Inside each joint of the camera head, a hollow shaft joins the motor's magnets to the reducer's input, and a fixed-length stack sits on it. Measured from the input's front face, backward:

- reducer input, bore 24.98 mm, from 0 to 10 mm, pressed on
- magnet ring, bore 30 mm, from 14 to 28 mm, bonded
- ball bearing 25 by 37 by 7, from 33 to 40 mm, inner ring 28.8 mm outside
- brake disc hub, bore 25.05 mm, from 40 to 47 mm, bonded; it holds the bearing in place

A 20 mm tube with the leads passes through the shaft and turns a hundred times slower; they must not touch. From 30 to 33 mm the housing closes in to a 33 mm bore. Torque is 1 Nm at most, speed 1,420 rpm. Two joints a head, 40 shafts a year.

Torque hardly counts here: 1 Nm gives less than 1 MPa. The stack and the tube inside it set the shape. The bore is 21 mm, which leaves 0.5 mm all round the tube, and 2 mm of wall under the 25 mm seats.

A collar 34 mm in diameter, from 10 to 14 mm, is the stop for two parts: the reducer's input is pressed against its front, the magnets are slid against its back. Their seat is 29.95 mm, with 0.05 mm for the adhesive. Behind it the shaft drops to 28 mm. That clears the housing's bore, and makes a shoulder for the bearing just below the height of its inner ring. Both end seats are 25.012 mm, a light press for bearing and input.

It is turned from 303 stainless bar, which cuts freely and needs no coating that would upset the fits.

The model, in build123d:

```python
"""Rotor shaft. z points forward along its axis; the front face of the reducer's input, from which the brief measures backward, is at z = -20."""

from functools import cache
from build123d import *

BEARING_FIT = 0.012
SLIP = 0.05
ROTOR_BORE = 30
MOTOR_Z = (-48, -34)
ROTOR_BEARING = (25, 37, 7)
ROTOR_BEARING_Z = -60
SPINDLE_D = 20


def outline(points, plane=Plane.XY):
    """A face through (u, v) or (u, v, corner radius)."""
    if sum(a[0] * b[1] - b[0] * a[1] for a, b in zip(points, [*points[1:], points[0]])) < 0:
        points = points[::-1]
    with BuildSketch() as sketch:
        Polygon(*[p[:2] for p in points], align=None)
        for u, v, *radius in points:
            if radius:
                fillet(sketch.vertices().sort_by_distance((u, v, 0))[0], radius[0])
    return plane * sketch.sketch


def half_section(points):
    """The profile of a turned piece through (r, z) or (r, z, chamfer)."""
    corners = []
    for k, (r, z, *chamfered) in enumerate(points):
        if not chamfered:
            corners.append((r, z))
            continue
        for other in (points[k - 1], points[(k + 1) % len(points)]):
            way = (Vector(*other[:2]) - Vector(r, z)).normalized() * chamfered[0]
            corners.append((r + way.X, z + way.Y))
    return outline(corners, Plane.XZ)


@cache
def make_rotor_shaft():
    r, bore, seat, shoulder = (ROTOR_BEARING[0] + BEARING_FIT) / 2, SPINDLE_D / 2 + 0.5, ROTOR_BORE / 2 - SLIP / 2, ROTOR_BEARING_Z + ROTOR_BEARING[2]
    with BuildPart() as part:
        revolve(half_section([(bore, -20), (r, -20, 0.5), (r, -30), (17, -30), (17, MOTOR_Z[1]), (seat, MOTOR_Z[1]), (seat, MOTOR_Z[0] - 1), (14, MOTOR_Z[0] - 1), (14, shoulder), (r, shoulder), (r, -67, 0.5), (bore, -67)]), Axis.Z)
    return part.part


result = make_rotor_shaft()
```
